A folding drone propeller has two loose blades. This part carries them on the motor.

Datum: the motor's seat, on its axis.

- Motor: a 4 mm pilot, 3.5 mm high, and two M3 threads at x ±6 mm. A raised rim starts 20 mm from the axis; stay inside it.
- Blades pivot at y ±11.5 mm on steel bushes, 5 mm across and 7 mm long, which stand on this part. An M3 screw from above clamps each bush, so that the blade stays free. Each eye is 15 mm across and 5.8 mm thick, with a squeezed friction ring 1.2 mm high beneath it, and needs 90° of swing each way.
- A flat strap above the blades holds the screws' upper ends, and so takes half the load.
- Each blade pulls outward with an estimated 670 N at 6,500 rpm. Thrust 40 N, torque 1 N m.
- Balance matters: keep it symmetrical.
- Rain and dust. 18,000 a year.

Half of each blade's pull, 335 N, reaches the hub. At the pivot hole the base is about 12.3 mm wide and 5 mm thick, which leaves about 46 mm² beside the M3 thread: some 7 MPa, which cast aluminium takes easily.

The base is a lozenge with corners rounded 5.5 mm about the pivots. It ends 17 mm from the axis, inside the motor's rim, and carries no metal that doesn't hold a screw.

A pillar 7 mm high, ring plus blade and level with the bushes, supports the strap at the right height. It is 7.2 mm wide, so its side lies 3.6 mm from the axis. The blade's eye comes within 4 mm, which leaves 0.4 mm for the swing.

The screws to the motor pass through the pillar and clamp the stack. Die casting in A380 gives base and pillar in one shot at 18,000 a year. One jig then drills, reams and taps the holes, since balance hangs on their position.

The model, in CadQuery:

```python
"""Propeller hub."""

import cadquery as cq

M3_CLEAR = 3.2
RING_CORD = 1.5
PILOT_D = 4
PIVOT_R = 11.5
HUB_SCREW_R = 6
HUB_T = 5
BLADE_T = 5.8
PILLAR_R = 3.6
HUB_CORNERS, HUB_ROUND = (12.5, 23), 5.5  # of the lozenge
BLADE_GAP = 0.8 * RING_CORD
PILLAR_H = BLADE_GAP + BLADE_T


def hub_outline():
    """Blade pivots on y, screws into the motor on x."""
    x, y = HUB_CORNERS
    return (
        cq.Sketch()
        .polygon([(x, 0), (0, y), (-x, 0), (0, -y), (x, 0)])
        .vertices()
        .fillet(HUB_ROUND)
    )


def hub_casting():
    top = cq.Workplane("XY", origin=(0, 0, HUB_T))
    hub = top.placeSketch(hub_outline()).extrude(-HUB_T, taper=2)
    pillar = (
        cq.Workplane("XY", origin=(0, 0, HUB_T))
        .slot2D(2 * HUB_SCREW_R + 2 * PILLAR_R, 2 * PILLAR_R)
        .extrude(PILLAR_H, taper=2.5)
    )
    return hub.union(pillar)


holes = (
    cq.Workplane("XY")
    .circle(PILOT_D / 2)
    .pushPoints([(-HUB_SCREW_R, 0), (HUB_SCREW_R, 0)])
    .circle(M3_CLEAR / 2)
    .pushPoints([(0, -PIVOT_R), (0, PIVOT_R)])
    .circle(1.5)  # tapped M3
    .extrude(HUB_T + PILLAR_H)
)

result = hub_casting().cut(holes)
```
